This cover closes the tail of a floor-cleaning robot below its waist. Sizes are from the robot's tail (x forward), midline (y left) and floor (z up).

- Side skirts begin at x 39; their outer faces are at y ±250, top edge at z 163, lower edge at z 50.
- The upper body passes down through the cover's top: rear face x 16, flanks y ±236, corners rounded.
- A drain cock and a filter cap at y -85 and -24, z 120, have knobs 19 mm across that reach back to x 1. Fingers must turn them.
- A rubber contact strip, 430 × 16 mm, is stuck on the rear face at z 82. Its 3 mm lead goes forward at y -160.
- A frame flange at x 4, z 70 to 92, y ±150, can back the cover.
- Two frame lips at y ±160, their tops at z 124, carry the cover. A screw comes up through each into an ABS block glued inside the rear wall, so the cover itself needs no screw holes.
- Knocks come at 0.1 m/s from a 68 kg robot, in wet surroundings.
- 300 a year; a costly mould is ruled out.

A shell 500 mm wide at 300 a year suits vacuum forming, which needs only a simple tool. ABS stands the wet and the knocks, and the wall is 3 mm.

The shell comes off its tool toward the rear, so top and flanks lean by 1.2° and widen toward the front. Upright corners have a 20 mm radius and the top edge 10 mm. It ends at x 37, which leaves a 2 mm seam to the side skirts.

The top is cut out 1 mm clear of the upper body all round. The rim that stays, 13 to 15 mm wide, stiffens the edge. The rear wall's inner face is at x 3, so a knock closes a 1 mm gap and then rests on the frame's flange.

Two 52 mm holes leave about 16 mm beside each knob for finger and thumb, with 9 mm of wall between them. Their lower edge is at z 94, 4 mm above the contact strip. A 5 mm hole behind the strip takes its lead.

The part in build123d (millimetres):

```python
"""Rear skirt."""

import functools
import math
from collections import namedtuple
from build123d import *

UP = (0, 0, 1)
FORE = (1, 0, 0)
LEFT = (0, 1, 0)
CUT, KEEP = Mode.SUBTRACT, Mode.INTERSECT
WALL = 3
Plan = namedtuple("Plan", "half rear nose bow corner heel")  # half width, rear x, nose x, radii of nose, front and rear corners
SKIRT_PLAN = Plan(250, 0, 684, 620, 55, 20)
SKIRT_Z = 50
SKIRT_LOW = 163
SKIRT_EDGE = 10
REAR_SEAM = 38
SEAM = 2
WAIST_Y = 236
WAIST_X = 16
EDGE_Z = 82
EDGE_LEAD = -160
COCK_Y = -85
FILTER_Y = -24
COCK_Z = 120
HAND_HOLE = 52


def profile(*corners):
    """A closed outline through corners (u, v) or (u, v, radius)."""
    with BuildSketch() as sketch:
        with BuildLine():
            Polyline(*[corner[:2] for corner in corners], close=True)
        make_face()
        for u, v, radius in [corner for corner in corners if len(corner) > 2 and corner[2] > 0]:
            fillet(sketch.vertices().sort_by_distance((u, v, 0))[0], radius)
    return sketch.sketch


def rounded(u0, u1, v0, v1, radius=0):
    return profile((u0, v0, radius), (u1, v0, radius), (u1, v1, radius), (u0, v1, radius))


def mirrored(*half):
    """The corners of an outline that is symmetric about v = 0, from its upper half."""
    return (*half, *[(u, -v, *radius) for u, v, *radius in reversed(half)])


def along_y(sketch, start, end, mode=Mode.ADD):
    """Extrudes a sketch drawn in (x, z)."""
    extrude(Plane.XZ.offset(-min(start, end)) * sketch, amount=abs(end - start), dir=LEFT, mode=mode)


def along_z(sketch, start, end, mode=Mode.ADD):
    """Extrudes a sketch drawn in (x, y)."""
    extrude(Plane.XY.offset(min(start, end)) * sketch, amount=abs(end - start), dir=UP, mode=mode)


def block(x0, x1, y0, y1, z0, z1, mode=Mode.ADD):
    with Locations(((x0 + x1) / 2, (y0 + y1) / 2, (z0 + z1) / 2)):
        Box(abs(x1 - x0), abs(y1 - y0), abs(z1 - z0), mode=mode)


def rounds(d, starts, way, length, mode=Mode.ADD):
    """Round bosses or holes that run from each start along one way."""
    with Locations(*[Plane(start, z_dir=way).location for start in starts]):
        Cylinder(d / 2, length, align=(Align.CENTER, Align.CENTER, Align.MIN), mode=mode)


def crown(part):
    """The edges round all the faces that look up."""
    roof = part.faces().filter_by(lambda face: face.normal_at().Z > 0.5)
    return [edge for face in roof for edge in face.edges() if sum(edge in other.edges() for other in roof) == 1]


END_DRAFT = 1.2  # top and flanks lean so much, in degrees
END_LEAN = math.tan(math.radians(END_DRAFT))


@functools.cache
def rear_skirt_body(inset=0):
    half, end, top = SKIRT_PLAN.half - inset, REAR_SEAM + 12, SKIRT_LOW - 0.5 - inset
    with BuildPart() as body:
        along_z(profile(*mirrored((end, half + 13 * END_LEAN), (inset, half - (end - 13 - inset) * END_LEAN, SKIRT_PLAN.heel - inset))), 20, 180)
        along_y(profile((-5, 34), (end, 30), (end, top + 13 * END_LEAN), (-5, top - (end - 8) * END_LEAN)), -300, 300, KEEP)
        fillet([edge for edge in crown(body.part) if edge.center().X < end - 1], SKIRT_EDGE - inset)
    return body.part


def rear_skirt_throat():
    return rounded(WAIST_X - 1, 90, -WAIST_Y - 1, WAIST_Y + 1, 14)


REAR_HOLES = ((HAND_HOLE, COCK_Y, COCK_Z), (HAND_HOLE, FILTER_Y, COCK_Z), (5, EDGE_LEAD, EDGE_Z))  # diameter, y and z

with BuildPart() as skirt:
    add(rear_skirt_body())
    add(rear_skirt_body(WALL), mode=CUT)
    block(-5, REAR_SEAM - SEAM / 2, -260, 260, SKIRT_Z, 200, KEEP)
    along_z(rear_skirt_throat(), 140, 200, CUT)
    for d, y, z in REAR_HOLES:
        rounds(d, [(0, y, z)], FORE, WALL + 1, CUT)

result = skirt.part
```
